The right pedal of a leg trainer needs a carrier between its bearing, the shoe shell and the calf support.

Datum: the pedal pin's axis for height and fore-aft, and the machine's middle plane for distance outward.

- Bearing collar: 58 across, outer face at 91.9, four M4 threads on a 46 circle at 45°. In its centre a bolt with a 21 mm washer stands out 12 and turns against the bracket.
- Shoe shell: its flat sole rests 58 below the axis, centred 177 outward. Two M4 screws come down through it at 125 and 209 outward, 20 toward the toe.
- Calf support: pivots on an M5 screw 66 toward the heel and 51 up; a second M5, 17 below the first, is its stop.

The leg presses the shell's middle with 270 N. An empty pedal should hang toe up, so weight below the axis is welcome. 200 a year, knocked by shoes.

All three neighbours can be reached by an L with one bend, laser-cut from 5 mm S235. The upright wall bolts to the collar, and the floor runs out to 222 under the sole. Steel is cheap, and its weight lies mostly below the axis, where it helps the pedal hang toe up.

The foot's 270 N acts 83 outside the wall's middle: 22 N·m. Just under the collar the wall is about 112 wide, so 112 × 5² / 6 = 467 mm³ and 48 MPa. That is why the floor is 114 wide and the wall keeps this width up to the collar.

A 28 mm hole clears the turning bolt and washer. Toward the heel the wall grows into a rounded lug of 28 radius with clearance holes for the two M5 screws. The sole's M4 holes are tapped straight into the floor, which spares loose nuts under the foot. The floor also has a 50 mm hole. Edges are tumbled before powder coating.

CAD program (build123d, mm):

```python
"""Right pedal bracket."""

import math
from collections import namedtuple
from build123d import *

pedal_bearing = (15, 35, 15.9)
hub_lip = 3
recess_x = 49.5
finger_gap = 11
leg_crank_x = recess_x + finger_gap
leg_crank_t = 11.5
Pivot = namedtuple("Pivot", "d seat length mouth shoulder standoff")
pedal_pivot = Pivot(*pedal_bearing[:2], hub_lip + pedal_bearing[2], 28, 21, 1)
collar_d = 58
collar_pcd = 46
bracket_x = leg_crank_x + leg_crank_t + pedal_pivot.standoff + pedal_pivot.length
bracket_t, bracket_half, bracket_drop, bracket_end, bracket_hole = 5, 57, 63, 222, (175, 50)
sole_screw_t, sole_screw_xs = 20, (125, 209)
stay_pivot = (-66, 51)
stay_disc_r = 28
stop_r = 17
clear = {2.5: 2.9, 3: 3.4, 4: 4.5, 5: 5.5, 6: 6.6, 8: 9, 10: 11}
CUT = Mode.SUBTRACT


def sin(degrees):
    return math.sin(math.radians(degrees))


def cos(degrees):
    return math.cos(math.radians(degrees))


def tan(degrees):
    return math.tan(math.radians(degrees))


def angle_of(x, y):
    return math.degrees(math.atan2(y, x))


def polar(r, angle, about=(0, 0)):
    return about[0] + r * cos(angle), about[1] + r * sin(angle)


def track(corners, inset=0, closed=True):
    """Lines and arcs through corners (x, y) or (x, y, radius), moved to their left by inset."""
    points, turns = [Vector(*c[:2]) for c in corners], []
    for k, corner in enumerate(corners):
        into, out = points[k] - points[k - 1], points[(k + 1) % len(points)] - points[k]
        if not closed:
            into, out = out if k == 0 else into, into if k == len(points) - 1 else out
        into, out = into.normalized(), out.normalized()
        half = angle_of(into.dot(out), into.cross(out).Z) / 2
        left = Vector(-into.Y - out.Y, into.X + out.X).normalized()
        at, way = points[k] + left * (inset / cos(half)), math.copysign(1, half)
        r = corner[2] - inset * way if len(corner) > 2 else 0
        back = r * tan(abs(half))
        turns.append([at - into * back, at + left * (way * r * (1 / cos(half) - 1)), at + out * back] if r > 0 else [at])
    edges = []
    for k, turn in enumerate(turns):
        if len(turn) == 3:
            edges.append(Edge.make_three_point_arc(*turn))
        ahead = turns[(k + 1) % len(turns)][0]
        if (closed or k < len(turns) - 1) and (ahead - turn[-1]).length > 1e-6:
            edges.append(Edge.make_line(turn[-1], ahead))
    return edges


def upward(edges):
    face = Face(Wire(edges))
    return face if face.normal_at().Z > 0 else -face


def outline(corners, inset=0):
    """The face inside rounded corners."""
    return upward(track(corners, inset))


def wrap(circles, grow=0):
    """The face inside a line drawn anticlockwise round circles (x, y, radius); a negative radius presses from outside."""
    spans = []
    for (x0, y0, r0), (x1, y1, r1) in zip(circles, [*circles[1:], circles[0]]):
        normal = angle_of(x1 - x0, y1 - y0) - math.degrees(math.acos((r0 - r1) / math.hypot(x1 - x0, y1 - y0)))
        spans.append(Edge.make_line(polar(r0 + grow, normal, (x0, y0)), polar(r1 + grow, normal, (x1, y1))))
    edges = []
    for a, b in zip(spans, [*spans[1:], spans[0]]):
        edges += [a, Edge.make_tangent_arc(a @ 1, a % 1, b @ 0)] if (a @ 1 - b @ 0).length > 1e-6 else [a]
    return upward(edges)


def holes(d, places):
    """Round holes in the sketch at hand."""
    with Locations(*places):
        Circle(d / 2, mode=CUT)


def fold(flat, a, b, angle, t, r=None):
    """Bends sheet that lies t thick on a plane along its edge from a to b, up if the angle is positive.
    Gives the plane of the flange, which lies to the left of that edge: x along the edge, y away from it."""
    start, along = flat.from_local_coords(a), flat.from_local_coords(b) - flat.from_local_coords(a)
    edge = Plane(start, along, flat.z_dir)
    axis = Axis(start + flat.z_dir * (t + (r or t) if angle > 0 else -(r or t)), along * math.copysign(1, angle))
    revolve(edge * (Plane.XZ * outline([(0, 0), (along.length, 0), (along.length, t), (0, t)])), axis, abs(angle))
    return Plane((edge * Face.make_rect(1, 1)).rotate(axis, abs(angle)).center(), along, flat.z_dir.rotate(axis, abs(angle)))


def collar_screws_at():
    return [polar(collar_pcd / 2, 45 + 90 * k) for k in range(4)]


stay_stop = polar(stop_r, -90, stay_pivot)

t, low, wall = bracket_t, 2 * bracket_t - bracket_drop, Plane.XY.offset(bracket_x)
start = bracket_x + 2 * t
with BuildPart() as bracket:
    with BuildSketch(wall):
        add(wrap([(-bracket_half, low + 8, 0), (-bracket_half, low, 0), (bracket_half, low, 0), (bracket_half, low + 8, 0),
                  (0, 0, collar_d / 2 + 3), (*stay_pivot, stay_disc_r)]))
        holes(pedal_pivot.mouth, [(0, 0)])
        holes(clear[4], collar_screws_at())
        holes(clear[5], [stay_pivot, stay_stop])
    extrude(amount=t)
    with BuildSketch(fold(wall, (bracket_half, low), (-bracket_half, low), 90, t)):
        add(outline([(0, 0), (2 * bracket_half, 0), (2 * bracket_half, bracket_end - start, 14), (0, bracket_end - start, 14)]))
        holes(bracket_hole[1], [(bracket_half, bracket_hole[0] - start)])
        holes(4, [(bracket_half - sole_screw_t, x - start) for x in sole_screw_xs])
    extrude(amount=t)

result = bracket.part
```
